A suspension arm on a tracked robot swings on a 20 mm pin held in a fork under a side beam. Design one cheek of that fork; 2,400 are needed a year. The beam is a steel tube 50 mm wide and 80 mm high, and the cheeks stand against its two sides. The pin's axis lies 30.3 mm below the beam's underside. At two of the six forks the pin sits 6 mm beyond the beam's end, so there the cheek is tilted 25° about the pin to reach the beam. A 24 mm square nut seats on one cheek's outer face. With the suspension on its stop, the pin loads the fork with about 6 kN, mostly along the beam. Turning adds 650 N sideways, which acts at the ground, then about 305 mm below the pin and 167 mm along the beam from it. Mud and stones strike it.

Each cheek takes about 3 kN in its own plane, and up to about 6 kN in a turn, so a flat plate will do. I cut it from 5 mm S355 by laser and weld it to the beam's side.

The lower end is a 25 mm radius about the pin. That leaves 15 mm of steel round the finished hole and a seat for the nut, and the round end lets the same plate be used upright or tilted. The upper end laps 40 mm up the beam when upright, for long side welds.

Upright, 3 kN over 30.3 mm bends the 50 mm wide plate by 91 N m, which gives 44 MPa. The side force, shared by both cheeks, adds about 47 MPa across the plate's thickness. It also twists the fork, whose cheeks stand 55 mm apart from middle to middle. One cheek takes 650 x 167 / 55 = 2.0 kN more along the beam, which adds 29 MPa, and 650 x 305 / 55 = 3.6 kN up or down, which adds 14 MPa. Together that is about 134 MPa, well under the 355 MPa at which S355 yields. Pressure in the hole reaches 6,100 / (20 x 5) = 61 MPa.

Welding pulls the cheeks out of line, so the hole is finished by reaming through both after welding. Cut at its finished 20 mm, it would leave nothing to ream, so the laser cuts it at 19 mm, and a core drill opens it before the reamer. The nut is welded on after that, as it would stop both tools.

The part in FreeCAD (millimetres):

```python
"""Arm hanger."""

import math
import FreeCAD as App
import Part
from FreeCAD import Vector

TREAD_H = 12
CARCASS_T = 9
RIB_H = 9
WHEEL_D = 170
AXLE_Z = TREAD_H + CARCASS_T + RIB_H + WHEEL_D / 2
BEAM = (50, 80, 3)
BEAM_Z = 405
ROCKER_RISE = 55
ROCKER_T = 5
ROCKER_Z = AXLE_Z + ROCKER_RISE
ARM_L = 215
ARM_ANGLE = 50
PIN_D = 20
REAM_STOCK = 1  # on the diameter, for core drill and reamer after welding
HANGER_W = 50
HANGER_LAP = 40


def polar(length, angle):
    return Vector(length * math.cos(math.radians(angle)), length * math.sin(math.radians(angle)), 0)


ARM_PIVOT = polar(ARM_L, 180 - ARM_ANGLE)
BEAM_UNDER = BEAM_Z - BEAM[1] / 2 - ROCKER_Z
width = HANGER_W
reach = BEAM_UNDER - ARM_PIVOT.y + HANGER_LAP
thick = ROCKER_T
hole = PIN_D - REAM_STOCK  # as the laser cuts it

left = Vector(-width / 2, 0, 0)
right = Vector(width / 2, 0, 0)
outline = Part.Wire([
    Part.Arc(left, Vector(0, -width / 2, 0), right).toShape(),
    Part.makePolygon([right, Vector(width / 2, reach, 0), Vector(-width / 2, reach, 0), left]),
])
ear = Part.Face(outline).extrude(Vector(0, 0, thick))

corners = [e for e in ear.Edges
           if e.CenterOfMass.y > reach - 0.01 and abs(e.CenterOfMass.x) > width / 4]
ear = ear.makeFillet(1, corners)
ear = ear.cut(Part.makeCylinder(hole / 2, thick))

result = ear
Part.show(result)
```
